- Two of these treads, on parallel wheels 100 mm apart, grip a tennis ball between them and throw it.
- Ball: 48 to 50 mm, felt, often wet. It should be squeezed by about 5 mm, which gives 55 N.
- Speed: up to 5,800 rpm. The tread must not creep, lift or come off.
- Wheel core, measured from the wheel's centre: nylon rim of 47 mm outside diameter, 2 mm thick and 22 mm wide. Its web is 2 mm thick, in the middle plane, with twelve slots of 5.5 x 1.3 mm at radius 20.4 mm.
- Housing: inner radius 33.3 mm at the middle plane, narrowing with 1° of draft toward both sides, and 14.5 mm to either side of the middle plane.
- 100,000 a year.

A squeeze of 5 mm on a 49 mm ball leaves a gap of 44 mm, so with axes 100 mm apart the tread's waist has a radius of 28 mm. The tread is hollow across its 25 mm width, to a radius of 25.3 mm. That is close to the ball's own 24.5 mm, so the ball centres itself and touches over a broad patch. At the edges the radius is 31.3 mm, which leaves 1.8 mm to the housing, since its draft brings it in to 33.1 mm there.

Thirty-six V grooves, 1.5 mm deep, follow the hollow and give wet felt and water somewhere to go.

TPU grips like rubber but can be injected straight over the nylon core. It covers the rim outside, at both edges and inside, and closes through the twelve slots, so its shape holds it without relying on a bond. At 5,800 rpm the pull in the ring is only about 0.3 MPa (1,150 kg/m³ × (15.8 m/s)²).

CAD program (build123d, mm):

```python
"""Tyre."""

from functools import cache
from math import radians, tan
from build123d import *

DRAFT = 1  # degrees
WAIST_R, TYRE_EDGE_R, TYRE_W, TEETH, TOOTH_DEEP, GROOVE_W = 28, 31.3, 25, 36, 1.5, 4.2
CORE_R, CORE_RIM, LINING, LOCKS = 23.5, 2, 1.5, 12  # the tyre wraps the core's rim and closes through slots in its web


def post(d, z0, z1, draft=DRAFT):
    """A round boss or hole, d across at z0, that narrows toward z1."""
    on, long = Plane((0, 0, z0), x_dir=(-1, 0, 0), z_dir=(0, 0, z1 - z0)), abs(z1 - z0)
    return Solid.make_cone(d / 2, d / 2 - long * tan(radians(draft)), long, on) if draft else Solid.make_cylinder(d / 2, long, on)


@cache
def core_rim():
    """The core's rim and web, with the slots through which the tyre closes round the rim."""
    inner, half = CORE_R - CORE_RIM, TYRE_W / 2 - LINING
    with BuildPart() as rim:
        for way in (-1, 1):
            add(post(2 * CORE_R, 0, way * half))
        for way in (-1, 1):
            add(post(2 * inner, way * half, way), mode=Mode.SUBTRACT)
        with BuildSketch():
            with PolarLocations(inner - 1.1, LOCKS, 180 / LOCKS):
                SlotOverall(5.5, 1.3, rotation=90)
        extrude(amount=1, both=True, mode=Mode.SUBTRACT)
    return rim.part


@cache
def tread(grow=0):
    waist, edge, rise = WAIST_R + grow, TYRE_EDGE_R + grow, TYRE_EDGE_R - WAIST_R
    hollow_r = (rise ** 2 + (TYRE_W / 2) ** 2) / (2 * rise)
    with BuildPart() as groove:  # it follows the hollow of the tread
        with BuildSketch():
            Polygon((waist + 0.2, GROOVE_W / 2), (waist - TOOTH_DEEP, 0.4), (waist - TOOTH_DEEP, -0.4), (waist + 0.2, -GROOVE_W / 2), align=None)
        revolve(axis=Axis((waist + hollow_r, 0, 0), (0, 1, 0)), revolution_arc=40)
        mirror(about=Plane.XY)
    with BuildPart() as body:
        with BuildSketch(Plane.XZ):
            with BuildLine():
                top, bottom = (edge, TYRE_W / 2), (edge, -TYRE_W / 2)
                Polyline(top, (0, TYRE_W / 2), (0, -TYRE_W / 2), bottom)
                ThreePointArc(bottom, (waist, 0), top)
            make_face()
        revolve()
        with PolarLocations(0, TEETH, 180 / TEETH):
            add(groove.part, mode=Mode.SUBTRACT)
    return body.part


@cache
def make_tyre(grow=0):
    with BuildPart() as tyre:
        add(tread(grow))
        for way in (-1, 1):
            add(post(2 * (CORE_R - CORE_RIM - LINING - 0.2), way * TYRE_W / 2, 0), mode=Mode.SUBTRACT)
        add(core_rim(), mode=Mode.SUBTRACT)
    return tyre.part


result = make_tyre()
```
